Two posts limit how far a robot's head can be twisted by hand. They stand on a 2 mm steel deck, which is the datum for height, over 4.5 mm holes that lie 26 mm from the turning axis and 43.3° to either side of the rear. A 4 mm pin points radially outward from the head's hub, its centre 27 mm above the deck, and must be stopped when it stands 30° from the rear. A push of 100 N on the side of the head, 72 mm off the axis, arrives at the post as about 280 N. With two in each robot, 60 are made a year.

The diameter follows from the stop angle. At 13.3° between pin and post, the post's centre is 26 x sin 13.3° = 6 mm from the pin's axis. Half the pin takes 2 mm of that, so the post is 8 mm thick, a standard bright bar that needs no turning outside.

It is 30 mm high. The pin's upper edge is at 29 mm, so the pin meets the full diameter below the 0.4 mm chamfer.

At the foot the post is weakened by an M4 thread. There 280 N x 27 mm bends it to about 160 MPa, which aluminium 6061-T6 carries. The thread is 9.5 mm deep, so a 10 mm screw from under the deck engages 8 mm and doesn't bottom.

Sawing, facing both ends in a collet and tapping one is all the work.

The model, in build123d:

```python
"""Stop post."""

import math
from build123d import *

CUT = Mode.SUBTRACT


def broken(*points):
    """A turned contour of (diameter, z); a third number chamfers that corner."""
    out = []
    for k, (d, z, *size) in enumerate(points):
        if not size:
            out.append((d, z))
            continue
        for d1, z1, *_ in (points[k - 1], points[(k + 1) % len(points)]):
            share = size[0] / math.hypot((d1 - d) / 2, z1 - z)
            out.append((d + (d1 - d) * share, z + (z1 - z) * share))
    return out


def tube(outside, bore):
    """Outside and bore of a turned piece, both listed upward, each end corner chamfered by its third number."""
    low, high = outside[0][1], outside[-1][1]
    inner_low, inner_high = (bore[0][0], bore[-1][0]) if bore else (0, 0)
    return (broken((inner_low, low), *outside, (inner_high, high))[1:-1],
            broken((outside[0][0], low), *bore, (outside[-1][0], high))[1:-1] if bore else [])


PITCH = {2: 0.4, 2.5: 0.45, 3: 0.5, 4: 0.7}
POST_D = 8
STOP_POST_H = 30
STOP_POST_THREAD = 9.5
STOP_POST = tube([(POST_D, 0, 0.4), (POST_D, STOP_POST_H, 0.4)], [])


def circles(d, points=((0, 0),), plane=Plane.XY):
    with BuildSketch(plane) as sketch:
        with Locations(*points):
            Circle(d / 2)
    return sketch.sketch


def section(contours):
    """The half section of a turned piece."""
    outside, bore = contours
    back = bore[::-1] or [(0, outside[-1][1]), (0, outside[0][1])]
    with BuildSketch(Plane.XZ) as sketch:
        with BuildLine():
            Polyline(*[(d / 2, z) for d, z in outside + back], close=True)
        make_face()
    return sketch.sketch


with BuildPart() as post:
    revolve(section(STOP_POST), Axis.Z)
    extrude(circles(4), amount=STOP_POST_THREAD, mode=CUT)
    extrude(circles(4 - PITCH[4]), amount=STOP_POST_THREAD + 2, mode=CUT)

result = post.part
```
